Inside a robot's wrist, the drive to the last axis runs through the middle of a tube that turns separately. Please design that inner shaft; 400 a year.

Distances are behind the point where the wrist's axes cross.
- 463 to 444: spur wheel, bore 14, with a recess 4 deep in its rear face for a retaining ring.
- 443 to 438: bearing 15 × 24 × 5 in the tube.
- 438 to 41: tube bore 20.
- 41 to 34: bearing 15 × 28 × 7 in the tube.
- 34 to 33: shim, bore 15.
- 33 to 15: mitre gear, bore 14.

Both gears have keyways for 5 × 5 × 12 keys. Stay 8 mm short of the crossing. Torque is 20 N m at peak, speed 3,300 rpm. The shaft goes in from the front.

The shaft is long and thin, with a gear at each end. I make it from 17 mm bright bar in 42CrMo4 and machine only the ends. The middle keeps its drawn surface and clears the tube by 1.5 mm all round.

The 17 mm part also forms the shoulders for both 15 mm bearing seats, which are 0.01 over size for a press fit, since both bearing rings turn. The ends step down to 14, less 0.03 for retaining compound, and each has a keyseat and a ring groove.

The weakest place is under a keyseat, where 11 mm is left: 20 N m gives about 77 MPa in shear. Over the 397 mm of full section the shaft twists by 0.7°. Between its bearings it would whirl at about 12,800 rpm, nearly four times its speed.

It runs from 463 to 11. That lets it stand 4 mm past the mitre gear for the ring, and still keeps 3 mm inside the limit.

The part in FreeCAD (millimetres):

```python
"""Core shaft."""

import FreeCAD as App
import Part
from FreeCAD import Vector

FORE = 1220
BOND_GAP = 0.03
BEARING_PRESS = 0.01
EDGE = 0.5

BEARINGS = {"6802": (15, 24, 5), "6902": (15, 28, 7)}
GEAR_PLANES = {"A5": 777, "A6": 757}
SMALL_MITRE_TOE, SMALL_MITRE_BACK, SMALL_MITRE_BORE = 15, 33, 14  # toe, back: from the crossing of the axes to the hub's ends


def steps(*sizes):
    """A stepped shaft about z, from z, diameter, z, diameter, ..., z, with chamfered ends."""
    pieces = [Part.makeCylinder(sizes[k] / 2, sizes[k + 1] - sizes[k - 1], Vector(0, 0, sizes[k - 1]))
              for k in range(1, len(sizes), 2)]
    shaft = pieces[0].multiFuse(pieces[1:]).removeSplitter()
    ends = [e for e in shaft.Edges
            if min(abs(e.CenterOfMass.z - sizes[0]), abs(e.CenterOfMass.z - sizes[-1])) < 1e-4]
    return shaft.makeChamfer(EDGE, ends)


def keyseat(z, length, shaft, key=5, key_h=2):
    """For a DIN 6885 A key on +x."""
    x, r = shaft / 2 + 0.5, key / 2
    z0, z1 = z - (length - key) / 2, z + (length - key) / 2
    outline = Part.Wire([
        Part.LineSegment(Vector(x, -r, z0), Vector(x, -r, z1)).toShape(),
        Part.Arc(Vector(x, -r, z1), Vector(x, 0, z1 + r), Vector(x, r, z1)).toShape(),
        Part.LineSegment(Vector(x, r, z1), Vector(x, r, z0)).toShape(),
        Part.Arc(Vector(x, r, z0), Vector(x, 0, z0 - r), Vector(x, -r, z0)).toShape(),
    ])
    return Part.Face(outline).extrude(Vector(-(key - key_h + 0.5), 0, 0))


CIRCLIPS, CLIP_END = {14: (17.6, 13.4, 1)}, 4


def clip_groove(shaft, face, side=-1):
    """For a ring that lies on that side of a face."""
    _, groove, thickness = CIRCLIPS[shaft]
    z0, z1 = sorted((face, face + side * (thickness + 0.1)))
    outer = Part.makeCylinder((groove + 30) / 2, z1 - z0, Vector(0, 0, z0))
    return outer.cut(Part.makeCylinder(groove / 2, z1 - z0, Vector(0, 0, z0)))


SMALL_KEY_L = 12
BOND_14 = SMALL_MITRE_BORE - BOND_GAP
SEAT_15 = BEARINGS["6802"][0] + BEARING_PRESS
CORE_REAR, TUBE_REAR, TUBE_FRONT = GEAR_PLANES["A6"] - FORE, GEAR_PLANES["A5"] - FORE, -SMALL_MITRE_BACK - 1
MITRE_BEARING_X = TUBE_FRONT - BEARINGS["6902"][2]  # 520 N at rated torque and 1300 at peak, on a bearing of 4300 N dynamic and 2250 static
CORE_KEYS = (CORE_REAR + 12, 9 - SMALL_MITRE_BACK)

core_shaft = steps(CORE_REAR, BOND_14, TUBE_REAR - 1, SEAT_15, TUBE_REAR + 5, 17, MITRE_BEARING_X, SEAT_15,
                   -SMALL_MITRE_BACK, BOND_14, CLIP_END - SMALL_MITRE_TOE)
grooves = [clip_groove(SMALL_MITRE_BORE, CORE_REAR + CLIP_END), clip_groove(SMALL_MITRE_BORE, -SMALL_MITRE_TOE, 1)]
keyseats = [keyseat(z, SMALL_KEY_L, SMALL_MITRE_BORE) for z in CORE_KEYS]
for tool in grooves + keyseats:
    core_shaft = core_shaft.cut(tool)

result = core_shaft
Part.show(result)
```
